Under a carriage's deck hangs a belt drive that runs along the top of an arm. This plate carries the drive and also meets the end buffers. One per machine, 200 a year.

From the pulley's axis and the pulley-side face:

- The deck's seat is 65 mm above the axis: a groove 16 mm wide, with one side level with the face. The arm's top is 63 mm below the axis.
- Reducer behind: 60 mm square, pilot 40 x 3 mm, four M5 threads on a 52 mm circle, 14 mm shaft with a 19 mm shoulder that passes through the plate and ends 7 mm in front of the face.
- Two idler pins with 34 mm feet and M8 bolts, 55 mm either side of the axis and 19.3 mm below it.
- Buffers, 15 mm in diameter, meet the plate's upright edges. Their axis is 51 mm below the pulley's and 2 mm behind the face.
- Belt force: up to 750 N, 49 mm below the axis. The motor can push as hard against a buffer.

Everything this plate meets fits in one rectangle, so I leave it as one: 146 x 124 x 15 mm, milled from 6061-T6 bar.

The idler feet reach 72 mm from the axis, which sets the half-width of 73 mm. The lower edge is 59 mm down. It covers the buffers' full height, which ends at 58.5 mm, though only 9.5 mm of their 15 mm width, and still clears the arm by 4 mm.

Three M6 threads in the top edge, 50 mm apart and 18 mm deep, hang the plate from the deck. The belt pulls 114 mm below them: 750 x 0.114 = 86 N m, or about 860 N on each outer screw. The deck's groove keeps the plate square.

The reducer sits in a 40 mm bore, 4 mm deep, and its M5 screws are sunk 6.5 mm. The idler threads go right through.

CAD program (CadQuery, mm):

```python
"""Crosswise drive plate."""

import cadquery as cq

CLEARANCE = {3: 3.2, 4: 4.5, 5: 5.5, 6: 6.6, 8: 9, 12: 13.5}
COUNTERBORE = {4: 8.2, 5: 9.5, 6: 11, 8: 14.5}
LEAD_IN = 0.5
BELT_5M = dict(back=1.7, idler_d=60, anchor=(40, 40, 12))
FRAME_60 = dict(pilot=40, circle=52, screw=5, shaft=14)
DRIVE_PLATE_T = 15
REDUCER_SINK = 6.5
PILOT_H = 3
ARM_H = 105
HEAD_DROP = 119
DECK_Z = 350
MOTOR_Z = 287
REBATE = 2
HANGER_HALF, HANGER_SCREW_X = 73, (-50, 0, 50)
IDLER_X = (-55, 55)

# Height of a belt's back over the face that its anchors lie on.
BELT_BACK = BELT_5M["anchor"][2] + BELT_5M["back"]

DROP = MOTOR_Z - HEAD_DROP - ARM_H
BOTTOM_Y = 4 - DROP
TOP_Y = DECK_Z + REBATE - MOTOR_Z
IDLER_Y = BELT_BACK + BELT_5M["idler_d"] / 2 - DROP

plate = (
    cq.Workplane("XY", origin=(0, BOTTOM_Y, -DRIVE_PLATE_T))
    .box(2 * HANGER_HALF, TOP_Y - BOTTOM_Y, DRIVE_PLATE_T, centered=(True, False, False))
)

# Pilot bore and screw holes for the reducer, and the idlers' threads.
plate = (
    plate
    .faces(">Z").workplane(origin=(0, 0, 0))
    .hole(FRAME_60["shaft"] + 10)
    .faces("<Z").workplane(origin=(0, 0, -DRIVE_PLATE_T))
    .hole(FRAME_60["pilot"], PILOT_H + 1)
    .faces("<Z").edges(cq.selectors.RadiusNthSelector(-1))
    .chamfer(LEAD_IN)
    .faces(">Z").workplane(origin=(0, 0, 0))
    .polarArray(FRAME_60["circle"] / 2, 45, 360, 4)
    .cboreHole(CLEARANCE[FRAME_60["screw"]], COUNTERBORE[FRAME_60["screw"]], REDUCER_SINK)
    .faces(">Z").workplane(origin=(0, 0, 0))
    .pushPoints([(x, IDLER_Y) for x in IDLER_X])
    .hole(8)
)

# Hanger screws
result = (
    plate
    .faces(">Y").workplane(origin=(0, TOP_Y, -DRIVE_PLATE_T / 2))
    .pushPoints([(x, 0) for x in HANGER_SCREW_X])
    .hole(6, 18)
)
```
